One part is to serve as a pallet truck's steering stem and as the cylinder of its lifting ram. Heights are from the pump body's underside.

- **Pump body:** slips on from above; bore 55 mm up to 23 mm, then 53 mm. Oil enters from a gallery at 18 mm. Two 6 mm dowels, 33 mm from the axis, turn the stem with it.
- **Ram:** 35 mm, with a 39.5 mm foot that comes down to -75 mm.
- **Gland:** M42 x 1.5 thread from 60 to 79 mm, then a sealed 46 mm pilot up to 87 mm.
- **Thrust bearing:** 55 x 78 x 16 mm, upper face at -4 mm. The plate below it ends at -38 mm and must not drop off.
- **Wheel axle:** 25 mm, across the stem at -138 mm, carrying up to 7 kN. An 8 mm spring pin, square to the axle and at the same height, goes through stem and axle and locks them together.

Reckon with 28 MPa. At 21 MPa, the loaded ram may sink at no more than 0.15 m/s. We need 1,000 a year.

All the main surfaces are round and share an axis, so the stem is turned from C45 bar, cross drilled and zinc plated.

A 4 mm collar, 76 mm across, sits between pump body and bearing and takes the dowels. Below it the stem is 55 mm, with a circlip groove at -41 mm that keeps the plate on. The bore is 40.4 mm, which clears the ram's foot, and ends at -75 mm. That leaves 50 mm of solid steel above the axle's hole.

The thinnest wall under pressure is at the gland's pilot: 46 mm inside and 53 mm outside, where 28 MPa gives about 200 MPa of hoop stress. Normalised C45 yields above 300 MPa.

O-rings above and below the oil port seal the stem in the body. The port narrows to 1 mm. At 21 MPa this passes about 0.115 l/s, so the 962 mm² ram sinks at 0.12 m/s.

The part in FreeCAD (millimetres):

```python
"""Stem."""

from math import radians, tan
import FreeCAD as App
import Part
from FreeCAD import Vector

fork_h = 160
lowered = 85
play = 0.05
pump_z = 228
thrust_z = 204
wheel_d = 180
thrust_t = 28
stem_d = 55
steer_axle_d = 25
collar_d = 76
collar_h = 4
ram_l = 253
ball_z = 486
ball_sunk = 5
dowel_y = 33
cylinder_d, cylinder_h, stem_bore, stem_rings = 53, 87, 40.4, (9.5, 29)  # the stem is the ram's cylinder
gland_thread, thread_z, pilot_d, pilot_z = 42, 60, 46, 79  # M42 x 1.5: the gland clamps the body on the stem's collar
throttle_d = 1  # in the cylinder's port: 2,000 kg sinks at 0.12 m/s
valve_z = 18
port_d, port_depth = 4, 3

X, Y, Z = Vector(1, 0, 0), Vector(0, 1, 0), Vector(0, 0, 1)


def point_of(d):
    """Height of a twist drill's point."""
    return d / 2 / tan(radians(59))


stem_clip_z = thrust_z - thrust_t / 2 - pump_z - 3  # 1 clear of the cast face
stem_floor = ball_z - ball_sunk - ram_l - (fork_h - lowered) - pump_z
axle_z = wheel_d / 2 - pump_z


def revolved(points, axis):
    """Solid of an (x, z) outline turned about an axis through the origin."""
    outline = Part.makePolygon([Vector(x, 0, z) for x, z in points + points[:1]])
    return Part.Face(outline).revolve(Vector(0, 0, 0), axis, 360)


def ring(outer_d, inner_d, z, height):
    outer = Part.makeCylinder(outer_d / 2, height, Vector(0, 0, z))
    return outer.cut(Part.makeCylinder(inner_d / 2, height, Vector(0, 0, z)))


def ring_groove(bore, z, cord):
    """The groove about z of an O-ring that is squeezed by a fifth in this bore."""
    width = round(4 / 3 * cord, 1)
    return ring(bore + 1, bore - 1.6 * cord, z - width / 2, width)


r, fit, neck, foot = (stem_d - 0.02) / 2, (stem_d - play) / 2, (cylinder_d - play) / 2, axle_z - 22
stem = revolved([
    (0, foot), (r - 2, foot), (r, foot + 2), (r, -collar_h), (collar_d / 2, -collar_h), (collar_d / 2, 0), (fit, 0), (fit, valve_z - 5),
    (neck, valve_z - 3), (neck, cylinder_h - 2), (neck - 0.6, cylinder_h), (pilot_d / 2 + 0.7, cylinder_h), (pilot_d / 2, cylinder_h - 1.5),
    (pilot_d / 2, pilot_z), (gland_thread / 2, pilot_z), (gland_thread / 2, thread_z), (stem_bore / 2, thread_z),
    (stem_bore / 2, stem_floor), (0, stem_floor)], Z)

for d, z in zip((stem_d, cylinder_d), stem_rings):
    stem = stem.cut(ring_groove(d, z, 2.5))
stem = stem.cut(ring(stem_d, 52, stem_clip_z - 0.1, 2.2))  # circlip DIN 471 55 x 2

# steering axle and its cross hole
stem = stem.cut(Part.makeCylinder(steer_axle_d / 2, 2 * stem_d, Vector(0, -stem_d, axle_z), Y))
stem = stem.cut(Part.makeCylinder(8 / 2, 2 * stem_d, Vector(-stem_d, 0, axle_z), X))

# pressure port
port = revolved([(-1, 0), (-1, port_d / 2), (port_depth, port_d / 2), (port_depth + point_of(port_d), 0)], X)
port.translate(Vector(-cylinder_d / 2, 0, valve_z))
throttle = Part.makeCylinder(throttle_d / 2, 4.5, Vector(-cylinder_d / 2 + port_depth, 0, valve_z), X)
stem = stem.cut(port).cut(throttle)

# dowel holes in the collar
for y in (-dowel_y, dowel_y):
    stem = stem.cut(Part.makeCylinder(6.2 / 2, 2 * (collar_h + 1), Vector(0, y, -collar_h - 1)))

result = stem
Part.show(result)
```
